Each bogie of a tracked cart has two of these levers, one on each side of its pair of road rollers. Taking the pivot as datum, the roller axles lie 70 mm one way and 50 mm the other, both 5 mm lower; they are 12 mm bars with M8 threads in their ends. The lever swings about 12° one way and 13° the other on a fixed bronze sleeve of 11.94 mm diameter. The pivot is 43.5 mm above the floor, and a 20 mm sill must pass beneath. With shocks, the pivot carries 500 N. Water and grit reach everything, there is no regular greasing, and 800 levers are used a year.

A flat lever can be turned over, so one shape serves both sides of every bogie. I laser cut it from 3 mm 304, which needs no coating beside wet ground.

The inner axle takes 500 × 70 / 120 = 292 N at 50 mm, so the bending moment at the pivot is 14.6 N m. The plate is deepest there, from 16.5 mm below the pivot to 28 mm above. Through the pivot hole and the 8 mm hole above it, the stress is about 20 MPa. Pressure on the sleeve is 500 / (12 × 3) = 14 MPa.

The pivot hole is cut small and reamed to 12 H7, for a running clearance of 0.06 mm. The axle holes are 8.4 mm for M8 bolts. The ends are rounded at 11.5 mm, which covers the bolts' washers and leaves 27 mm to the floor.

The part in CadQuery (millimetres):

```python
"""Rocker."""

import math
import cadquery as cq

CLEAR = {3: 3.4, 4: 4.5, 5: 5.5, 6: 6.6, 8: 8.4}
ARM_LONG, ARM_SHORT, PIVOT_RISE = 70, 50, 5
ROCKER_THICK = 3
ROCKER_END = 11.5
ROCKER_HUMP, ROCKER_CREST, ROCKER_KNEES = 28, 12, ((26, 19), (-23, 17))
ROCKER_HOLE, ROCKER_HOLE_UP = 8, 17
PIVOT_D = 12


def tangent(point, centre, r, side):
    """Where a line from the point touches the circle; side 1 is anticlockwise from the point."""
    dx, dy = point[0] - centre[0], point[1] - centre[1]
    angle = math.atan2(dy, dx) + side * math.acos(r / math.hypot(dx, dy))
    return centre[0] + r * math.cos(angle), centre[1] + r * math.sin(angle)


far, near = (ARM_LONG, -PIVOT_RISE), (-ARM_SHORT, -PIVOT_RISE)
ridge = [ROCKER_KNEES[0], (ROCKER_CREST, ROCKER_HUMP), (-ROCKER_CREST, ROCKER_HUMP), ROCKER_KNEES[1]]
far_top, near_top = tangent(ridge[0], far, ROCKER_END, -1), tangent(ridge[-1], near, ROCKER_END, 1)

plate = (
    cq.Workplane("XY")
    .moveTo(*far_top)
    .lineTo(*ridge[0])
    .lineTo(*ridge[1])
    .lineTo(*ridge[2])
    .lineTo(*ridge[3])
    .lineTo(*near_top)
    .threePointArc((near[0] - ROCKER_END, near[1]), (near[0], near[1] - ROCKER_END))
    .lineTo(far[0], far[1] - ROCKER_END)
    .threePointArc((far[0] + ROCKER_END, far[1]), far_top)
    .close()
    .extrude(ROCKER_THICK)
)
# the ridge corners are the only upright edges above the arm ends
plate = plate.edges("|Z").filter(lambda e: e.Center().y > ROCKER_END).fillet(ROCKER_END)

rocker = (
    plate.faces(">Z")
    .workplane(origin=(0, 0, 0))
    .pushPoints([(0, 0)])
    .hole(PIVOT_D)  # reamed H7
    .pushPoints([far, near])
    .hole(CLEAR[8])
    .pushPoints([(0, ROCKER_HOLE_UP)])
    .hole(ROCKER_HOLE)
)

result = rocker
```
